A slip clutch and a universal joint turn at 540 rpm in front of a gearbox. This part closes the space behind and below them. Datum: the shaft's axis, and the gearbox's front face.

- The face has four M8 threads on a 92 mm circle, at 45° to upright. The shaft there is 35 mm across.
- The clutch is 180 mm across.
- The driveline's own guard begins 180 mm ahead of the face. ISO 4254-1 asks for at least 50 mm of overlap with the shaft straight.
- Two side sheets, 2.5 mm thick and 204 mm apart over their outer faces, are welded to this part. They reach 105 mm below the axis.
- A hinged lid closes the top, its upper face 132.5 mm above the axis.
- Chips, mud and shaking; a boot may step on it.
- 300 a year.

Back and floor are one laser-cut sheet of 2.5 mm S235 with a single bend, so there is no seam at the lower rear corner.

The overlap decides the floor's length. It must reach at least 230 mm ahead of the gearbox's face; at 247 mm it covers the driveline's guard by 67 mm. The sheet is 199 mm wide and fits between the two sides. The floor's upper face lies 102.5 mm below the axis, 12.5 mm clear of the clutch.

The back rises to 132.5 mm, level with the lid's upper face. It has a 60 mm hole round the 35 mm shaft, and four 9 mm holes on the 92 mm circle, so the whole shield hangs on the gearbox's own face and follows it.

The bend's inside radius equals the thickness. The sheet is painted together with the sides after welding.

CAD program (CadQuery, mm):

```python
"""Input shield. The back and the floor."""

from math import cos, radians, sin
import cadquery as cq

SHIELD_PCD = 92
M8_HOLE = 9
SHIELD_T, SHIELD_BEND, SHIELD_W, SHIELD_L, SHIELD_LOW, SHIELD_TOP = 2.5, 2.5, 204, 247, -105, 130


def polar(r, angle):
    return r * cos(radians(angle)), r * sin(radians(angle))


SHIELD_HOLES = [polar(SHIELD_PCD / 2, 45 + 90 * k) for k in range(4)]

shield = (
    cq.Workplane("XZ")
    .polyline([
        (0, SHIELD_LOW),
        (SHIELD_L, SHIELD_LOW),
        (SHIELD_L, SHIELD_LOW + SHIELD_T),
        (SHIELD_T, SHIELD_LOW + SHIELD_T),
        (SHIELD_T, SHIELD_TOP + SHIELD_T),
        (0, SHIELD_TOP + SHIELD_T),
    ])
    .close()
    .extrude(SHIELD_W / 2 - SHIELD_T, both=True)
    # the bend, inside and outside
    .edges(cq.selectors.NearestToPointSelector((SHIELD_T, 0, SHIELD_LOW + SHIELD_T)))
    .fillet(SHIELD_BEND)
    .edges(cq.selectors.NearestToPointSelector((0, 0, SHIELD_LOW)))
    .fillet(SHIELD_BEND + SHIELD_T)
)

holes = (
    cq.Workplane("YZ")
    .circle(30)
    .pushPoints(SHIELD_HOLES)
    .circle(M8_HOLE / 2)
    .extrude(SHIELD_T)
)

result = shield.cut(holes)
```
